This is the upper half of a pool cleaner's watertight motor block. Datum: pump axis and housing joint; z up, IP68 at 3 m.

- Housing rim: 78 × 124, corners R14, wall 3, with a flange 5.5 mm out all round and an O-ring in its face; screws at (±40, ±62), (±46, ±22), (0, ±69).
- Pump motor: 60 across, front at z 62, 88 long, hung from its cap. The cap is 59 across, top at z 68, with an M32 × 1.5 neck up to z 90.5, a 33 × 2.5 O-ring round it and a nut 41 across flats. A 4.5 mm hole in the cap, at radius 24.5 and 45°, can take the 0.38 N m peak torque.
- M16 cable socket, flat 7 mm from its axis, at (19.5, 42.5).
- A duct cage surrounds the top: ring bore 68.3 at z 65.5, underside z 64. Its bars at 45°, 135°, 225° and 315° (radius 36 to 41) need support against 630 N downward.
- 20,000 a year.

The tower must stay tight and stiff under water, so it is moulded in glass-filled PBT, which takes up little water and creeps little under the nut and screws.

A 4 mm flange with ten lugs presses the O-ring evenly, and a short skirt inside the housing's wall centres it.

The neck is 69 mm across at its foot and narrows upward, passing the cage's ring with 0.3 mm to spare. Its roof is 4.5 mm thick round the motor's neck, with a recess that sets the O-ring's squeeze. A moulded pin enters the cap's hole and holds the motor's torque: 0.38 N m / 24.5 mm = 16 N.

Four outside ribs end 0.3 mm under the cage's bars. If they take all 630 N, each carries 158 N on about 9 mm², or some 17 MPa.

The cable socket sits on a lower shoulder, in a hole with a flat that stops it turning while its nut is tightened.

CAD program (CadQuery, mm):

```python
"""Pump tower. The housing joint, z 0 in the brief, is at z 120 here."""

import math
import cadquery as cq

WALL = 2.5
DRAFT = 1.0
CORE_DRAFT = 0.6  # bores, stubs and ribs
CORNER_R, BIG_CORNER_R, ROOT_R = 1.2, 1.5, 0.8  # inside corners: half the wall between walls, less at the roots of ribs
PLAY = 0.3  # running clearance between mouldings
SMALL_CLEAR = 3.2
TOWER_GATE = (27.2, 0)
CAGE_H = 184
CAGE_TURN = 45
TUB_X = 39
TUB_Y = 62
TUB_R = 14
TUB_TOP = 120
TUB_WALL = 3
SIDE_SCREWS, END_SCREWS = [(sx * x, y) for sx in (1, -1) for x, y in ((40, 62), (46, 22), (46, -22), (40, -62))], [(0, 69), (0, -69)]
TUB_SCREWS = SIDE_SCREWS + END_SCREWS
TOWER_FLANGE = 4
PORT_RING = 2.5
PLINTH_H, TOWER_R, TOWER_H, SOCKET_AT = 134, 34.5, 192.5, (19.5, 42.5)
TOWER_RIBS, TOWER_RIB_R, TOWER_RIB_T, TOWER_RIB_H = 4, 40, 2.8, CAGE_H - PLAY  # each under a bar of the cage
PUMP_H = 182
PUMP_PCD = 49
CAP_T = 6
NECK_D = 32
CAP_KEY = 45  # degrees from a screw to the hole that keys the cap
SOCKET_D = 16
SOCKET_FLAT = 7


def tan(degrees):
    return math.tan(math.radians(degrees))


def polar(r, degrees):
    return (r * math.cos(math.radians(degrees)), r * math.sin(math.radians(degrees)))


def heading(a, b):
    return math.degrees(math.atan2(b[1] - a[1], b[0] - a[0]))


def oblong(w, h, r, inset=0.0, x=0.0, corners=None):
    """A rectangle with rounded corners, moved inward by inset."""
    return (
        cq.Sketch()
        .push([(x, 0)])
        .rect(w - 2 * inset, h - 2 * inset)
        .reset()
        .vertices(corners)
        .fillet(r - inset)
    )


def prism(w, h, r, z0, z1, draft, inset=0.0, x=0.0, corners=None):
    """The oblong at z0, drawn to z1 and narrowing by the draft."""
    start = oblong(w, h, r, inset, x, corners)
    end = oblong(w, h, r, inset + abs(z1 - z0) * tan(draft), x, corners)
    return (
        cq.Workplane("XY", origin=(0, 0, z0))
        .placeSketch(start, end.moved(cq.Location(cq.Vector(0, 0, z1 - z0))))
        .loft(ruled=True)
    )


def tub_prism(z0, z1, draft, inset):
    return prism(2 * TUB_X, 2 * TUB_Y, TUB_R, z0, z1, draft, inset)


def peg(d, z0, z1, draft=CORE_DRAFT, at=(0, 0)):
    """A round boss or bore, d across at z0 and narrowing toward z1."""
    h = abs(z1 - z0)
    cone = cq.Solid.makeCone(
        d / 2,
        d / 2 - h * tan(draft),
        h,
        cq.Vector(at[0], at[1], z0),
        cq.Vector(0, 0, math.copysign(1, z1 - z0)),
    )
    return cq.Workplane(obj=cone)


def tub_ear(at, d, z0, z1, draft):
    """A lug from the flange's rim out round a screw."""
    x, y = at
    foot = (max(TUB_R - TUB_X, min(x, TUB_X - TUB_R)), max(TUB_R - TUB_Y, min(y, TUB_Y - TUB_R)))
    reach = math.dist(foot, at) - TUB_R + 2
    return (
        prism(reach + d / 2, d, d / 2 - 0.1, z0, z1, draft, x=(d / 2 - reach) / 2, corners=">X")
        .rotate((0, 0, 0), (0, 0, 1), heading(foot, at))
        .translate((x, y, 0))
    )


# flange and plinth
tower = tub_prism(TUB_TOP, TUB_TOP + TOWER_FLANGE, CORE_DRAFT, -5.5)
for at in TUB_SCREWS:
    tower = tower.union(tub_ear(at, 9, TUB_TOP, TUB_TOP + TOWER_FLANGE, CORE_DRAFT))
flange_top = TUB_TOP + TOWER_FLANGE
tower = (
    tower.union(tub_prism(TUB_TOP, PLINTH_H, DRAFT, TUB_WALL - 1))
    .edges(
        cq.selectors.BoxSelector(
            (1 - TUB_X, 1 - TUB_Y, flange_top - 0.1), (TUB_X - 1, TUB_Y - 1, flange_top + 0.1), boundingbox=True
        )
    )
    .fillet(BIG_CORNER_R)
)
tower = tower.union(tub_prism(TUB_TOP + 1, TUB_TOP - 3, DRAFT, TUB_WALL + 0.15))  # pilot

# round tower
drum = (
    cq.Workplane("XZ")
    .polyline(
        [
            (0, TUB_TOP),
            (TOWER_R, TUB_TOP),
            (TOWER_R - 0.75, TOWER_H - 1.5),
            (26, TOWER_H - 1.5),
            (24.5, TOWER_H),
            (0, TOWER_H),
        ]
    )
    .close()
    .revolve(360, (0, 0, 0), (0, 1, 0))
    .edges("%CIRCLE")
    .edges(cq.selectors.RadiusNthSelector(-2))
    .fillet(4)
)
tower = (
    tower.union(drum)
    .edges(
        cq.selectors.BoxSelector(
            (-TOWER_R - 1, -TOWER_R - 1, PLINTH_H - 0.1), (TOWER_R + 1, TOWER_R + 1, PLINTH_H + 0.1), boundingbox=True
        )
    )
    .fillet(BIG_CORNER_R)
)

# under its downward load the duct cage comes to rest on these ribs
seat = [(TOWER_R - 2, PLINTH_H - 1), (TOWER_R - 2, TOWER_RIB_H), (TOWER_RIB_R, TOWER_RIB_H), (TOWER_RIB_R + 1, PLINTH_H - 1)]
root, tip = TOWER_RIB_T / 2, TOWER_RIB_T / 2 - (CAGE_H - PLINTH_H + 1) * tan(0.5)
rib = (
    cq.Workplane("XZ")
    .polyline(seat)
    .close()
    .extrude(TOWER_RIB_T, both=True)
    .intersect(
        cq.Workplane("YZ")
        .polyline([(root, PLINTH_H - 1), (tip, CAGE_H), (-tip, CAGE_H), (-root, PLINTH_H - 1)])
        .close()
        .extrude(60)
    )
)
for k in range(TOWER_RIBS):
    tower = tower.union(rib.rotate((0, 0, 0), (0, 0, 1), CAGE_TURN + k * 360 / TOWER_RIBS))
# the long edges where the ribs meet the round wall
tower = (
    tower.edges()
    .filter(lambda e: e.BoundingBox().zlen > 20 and 20 < abs(e.Center().y) < 26)
    .fillet(ROOT_R)
)

tower = tower.union(peg(5, TOWER_H - 2, TOWER_H, 10, TOWER_GATE))  # a pad for the gate, outside the nut's corners

# room inside
plinth_room = tub_prism(TUB_TOP - 4, PLINTH_H - WALL, DRAFT, TUB_WALL + 2).faces(">Z").edges().fillet(CORNER_R)
neck_room = peg(2 * TOWER_R - 6, TUB_TOP, PUMP_H + CAP_T).faces(">Z").edges().fillet(ROOT_R)
tower = tower.cut(plinth_room).cut(neck_room)

# neck and the seat of the port ring
tower = tower.cut(cq.Workplane("XY", origin=(0, 0, 180)).circle((NECK_D + 0.4) / 2).extrude(20))
tower = tower.cut(cq.Workplane("XY", origin=(0, 0, PUMP_H)).circle(38.8 / 2).extrude(CAP_T + 0.78 * PORT_RING))

# takes the motor's torque from the cap
tower = tower.union(peg(4.3, PUMP_H + CAP_T + 1, PUMP_H + 2, DRAFT, polar(PUMP_PCD / 2, CAP_KEY)))

# a 19 mm box spanner has room round the nut, and the flat holds the socket against it
socket = (
    cq.Workplane("XY", origin=(*SOCKET_AT, 128))
    .circle((SOCKET_D + 0.2) / 2)
    .extrude(12)
    .cut(
        cq.Workplane("XY", origin=(SOCKET_AT[0] + SOCKET_FLAT + 0.1, SOCKET_AT[1], 120))
        .box(10, 20, 30, centered=(False, True, False))
    )
)
tower = tower.cut(socket)

tower = tower.cut(
    cq.Workplane("XY", origin=(0, 0, TUB_TOP)).pushPoints(TUB_SCREWS).circle(SMALL_CLEAR / 2).extrude(TOWER_FLANGE)
)

result = tower
```
